Pressed down, this cover opens a burn-in socket's two latches; released, it shuts them. Datum: centre of the board face, x lengthwise, z up, mm, chip clamped.

- Travel: 0.6 up, 3.3 down, landing on corner pillars at z7.5.
- Guides: towers 3.6×3 at (±9.95,±7), z3.2–13.8, drafted 0.5°; side ribs 23.3 across.
- Fixed shafts Ø1 at x±10.5, z6.5, ends at y±13, retain it.
- Latch pins Ø1, 12.5 long, knurl Ø1.12, at x±13.65, z8.9. Latches, 4 wide tapering to 1, swing up through the top.
- Springs Ø2.8 at (±14.1,±10.6), upper ends z16.1, 3.4 N each, 5.1 when pressed.
- Base: end recesses 12.6 wide, floor z1.6; windows 3.4×1.3 at (±13.45,±6.85).
- Chip 3 square, dropped 0.5 off centre, into a lead-in 5.1 square at z10.2.
- Room: 37×29, to z20.
- 100 N by hand; -55 to 150 °C; 20,000 a year.

A chip has to fall through the middle while the latches swing up beside it. The top therefore has a funnel, 8 mm square narrowing to 4.8, which ends 0.3 mm above the lead-in when the cover is down. A cross slot for the latches is 2.8 mm wide, too narrow for the 3 mm chip to enter flat.

- **Guiding:** sliders bear on the towers lengthwise and cheeks bear on them crosswise. Skirts on the side ribs steady the lower end.
- **Retention:** skirt slots, 1.2 mm wide and 5.15 long, stop on the shafts 0.6 mm above the clamped position. They keep 0.25 mm spare at full press, so the pillars take the hand load.
- **Latch pins:** arms on both sides of each latch hold its pin. The 1.04 mm bores end at the inner face of the far slider, so a pin is pushed in until it stops there.

The cover is injection-moulded in unfilled PEI, which takes the heat and the bite of the knurls. Skirts are 1.1 to 1.2 mm thick. Slides form the slots and the pin bores.

The part in build123d (millimetres):

```python
"""Cover."""

from build123d import *

LENGTH, WIDTH, HEIGHT = 33, 26, 17.2
DRAFT, SHUT_OFF = 0.5, 3
PLAY = 0.1  # a side, between mouldings
SEAM = 0.05  # a side, between pieces that locate each other
BASE_H = 7.5
BAY_W = 15
BEARER_T = 2.5
TOWER_Y = 7
TOWER_L = 3.6
TOWER_W = 3
FRAME_Z = 10.8
STROKE = FRAME_Z - BASE_H
SKIRT_Z, SKIRT_CHAMFER = 3.8, 0.9
SKIRT_L, SKIRT_T = 24.6, 1.3
END_SKIRT_W, END_SKIRT_Z = 12.6, 5
TOP_T, CORE_W, ARM_Z, OVER_ARMS = 1.4, 11, 7.4, 7.8
SLIDER_L, CHEEK_Z = 3.3, 11.6  # they run on the towers
SAVER_Y, SAVER_L, SAVER_W, SAVER_H = 7.3, 2, 1.4, 5  # pockets that core out the corner blocks
MOUTH, FUNNEL_H, FUNNEL_T, FUNNEL_ANGLE = 8, 3.4, 1.4, 25  # ends just over and inside the nest's lead-in
NOTCH_L, NOTCH_W = 19, 2.8  # for the open latches; narrower than the chip
SLOT_SPARE = 0.25  # over the shafts when the cover has landed on the pillars
OVERTRAVEL = 0.6  # empty, the ends of the slots stop on the shafts; the chip holds the cover this much lower
PIN_D = 1
PIN_BORE = 1.04
SHAFT_Z = 6.5
SHAFT_X = 10.5
CRANK = 3.15
CRANK_H = 2.4
DRIVE_X, DRIVE_Z = SHAFT_X + CRANK, SHAFT_Z + CRANK_H
TOWER_X = SHAFT_X + (BEARER_T - TOWER_L) / 2
SPRING_INSET = 2.4
SPRING_X, SPRING_Y = LENGTH / 2 - SPRING_INSET, WIDTH / 2 - SPRING_INSET
SPRING_Z = 2.4
SPRING_L = 13.7
SPRING_BORE = 3
LATCH_W = 4


def corners(x, y):
    return GridLocations(2 * x, 2 * y, 2, 2)


def pair(x):
    return GridLocations(2 * x, 0, 2, 1)


def level(z):
    return Plane.XY.offset(z)


def walls(builder):
    """The faces that stand along the pull of the mould."""
    return builder.faces().filter_by(lambda face: abs(face.normal_at().Z) < 1e-6)


def pin_holes(x, z):
    """Two pin bores, seen from the side."""
    with BuildSketch() as sketch, Locations((-x, z), (x, z)):
        Circle(PIN_BORE / 2)
    return sketch.sketch


def cover_window():
    """The room that the chip, the open latches and the coring take in the top of the cover."""
    with BuildPart() as window:
        with BuildSketch(level(HEIGHT)):
            Rectangle(MOUTH, MOUTH)
        extrude(amount=-FUNNEL_H)
        draft(walls(window), level(HEIGHT), -FUNNEL_ANGLE)
        with BuildSketch(level(HEIGHT)):
            Rectangle(NOTCH_L, NOTCH_W)
        extrude(amount=-FUNNEL_H)
        draft(walls(window), level(HEIGHT), -SHUT_OFF)
        with BuildSketch(level(HEIGHT)), corners(SPRING_X, SAVER_Y):
            Rectangle(SAVER_L, SAVER_W)
        extrude(amount=-SAVER_H, taper=2 * DRAFT)
    return window.part


def skirt_slots():
    """The slots that ride on the shaft ends, seen from the side."""
    with BuildSketch() as sketch, Locations((0, SHAFT_Z + (STROKE + SLOT_SPARE - OVERTRAVEL) / 2)), pair(SHAFT_X):
        SlotOverall(OVERTRAVEL + PIN_D + STROKE + SLOT_SPARE, PIN_D + 2 * PLAY, rotation=90)
    return sketch.sketch


inside_l, inside_w = LENGTH - 2 * SKIRT_T, WIDTH - 2 * SKIRT_T
core_l = 2 * (TOWER_X - SEAM) + TOWER_L  # the draft of both pieces opens this to 0.1 of play a side
with BuildPart() as cover:
    # Frame and skirts
    with BuildSketch(level(FRAME_Z)):
        Rectangle(LENGTH, WIDTH)
    extrude(amount=HEIGHT - FRAME_Z)
    with BuildSketch(level(SKIRT_Z)):
        Rectangle(SKIRT_L, WIDTH)
        Rectangle(LENGTH, inside_w, mode=Mode.SUBTRACT)
    extrude(amount=FRAME_Z - SKIRT_Z)
    with BuildSketch(level(END_SKIRT_Z)):
        Rectangle(LENGTH, END_SKIRT_W)
        Rectangle(inside_l, WIDTH, mode=Mode.SUBTRACT)
    extrude(amount=FRAME_Z - END_SKIRT_Z)
    # Cored out between the spring pockets
    with BuildSketch(level(FRAME_Z)):
        Rectangle(core_l, inside_w)
        Rectangle(inside_l, CORE_W)
    extrude(amount=HEIGHT - TOP_T - FRAME_Z, mode=Mode.SUBTRACT)
    with BuildSketch(level(SPRING_Z)), corners(SPRING_X, SPRING_Y):
        Circle(SPRING_BORE / 2)
    extrude(amount=SPRING_L, mode=Mode.SUBTRACT)
    # Arms that hold the drive pins
    with BuildSketch(level(ARM_Z)):
        Rectangle(inside_l, OVER_ARMS)
        Rectangle(core_l, OVER_ARMS, mode=Mode.SUBTRACT)
        Rectangle(LENGTH, LATCH_W + 2 * PLAY, mode=Mode.SUBTRACT)
    extrude(amount=HEIGHT - ARM_Z)
    # Sliders behind the end skirts run on the towers
    with BuildSketch(level(END_SKIRT_Z)):
        Rectangle(inside_l, END_SKIRT_W)
        Rectangle(core_l + 2 * SLIDER_L, BAY_W)
        Rectangle(core_l, WIDTH, mode=Mode.SUBTRACT)
        Rectangle(LENGTH, CORE_W, mode=Mode.SUBTRACT)
    extrude(amount=FRAME_Z - END_SKIRT_Z)
    # Cheeks bear on the towers crosswise, and holes let their tops through
    with BuildSketch(level(CHEEK_Z)), GridLocations(0, 2 * (TOWER_Y - SEAM) + TOWER_W + SKIRT_T, 1, 2):
        Rectangle(core_l, SKIRT_T)
    extrude(amount=HEIGHT - CHEEK_Z)
    with BuildSketch(level(HEIGHT)), corners(TOWER_X - SEAM, TOWER_Y - SEAM):
        Rectangle(TOWER_L, TOWER_W)
    extrude(amount=-TOP_T, mode=Mode.SUBTRACT)
    # Draft on all but the two long sides, which slides form
    draft(walls(cover).sort_by(Axis.Y)[1:-1], level(HEIGHT), -DRAFT)
    chamfer(cover.edges().filter_by(Axis.Y).group_by(Axis.Z)[0], SKIRT_CHAMFER)
    # Toes lengthen the sliders, and enter the long windows of the base
    with BuildSketch(level(END_SKIRT_Z)):
        add(cover.faces().filter_by(Axis.Z).group_by(Axis.Z)[1])
        Rectangle(LENGTH, END_SKIRT_W, mode=Mode.SUBTRACT)
    extrude(amount=SKIRT_Z - END_SKIRT_Z, taper=DRAFT)
    # Loading funnel
    with BuildSketch(level(HEIGHT)):
        Rectangle(MOUTH + 2 * FUNNEL_T, MOUTH + 2 * FUNNEL_T)
    extrude(amount=-FUNNEL_H)
    draft(walls(cover).sort_by(Axis.Y)[1:-1], level(HEIGHT), -FUNNEL_ANGLE)
    add(cover_window(), mode=Mode.SUBTRACT)
    # Skirt slots
    with BuildSketch(Plane.XZ):
        add(skirt_slots())
    extrude(amount=WIDTH / 2, both=True, mode=Mode.SUBTRACT)
    # Bores for the drive pins, which stop against the far sliders
    with BuildSketch(Plane.XZ.offset(-CORE_W / 2)):
        add(pin_holes(DRIVE_X, DRIVE_Z))
    extrude(amount=WIDTH, mode=Mode.SUBTRACT)

result = cover.part
```
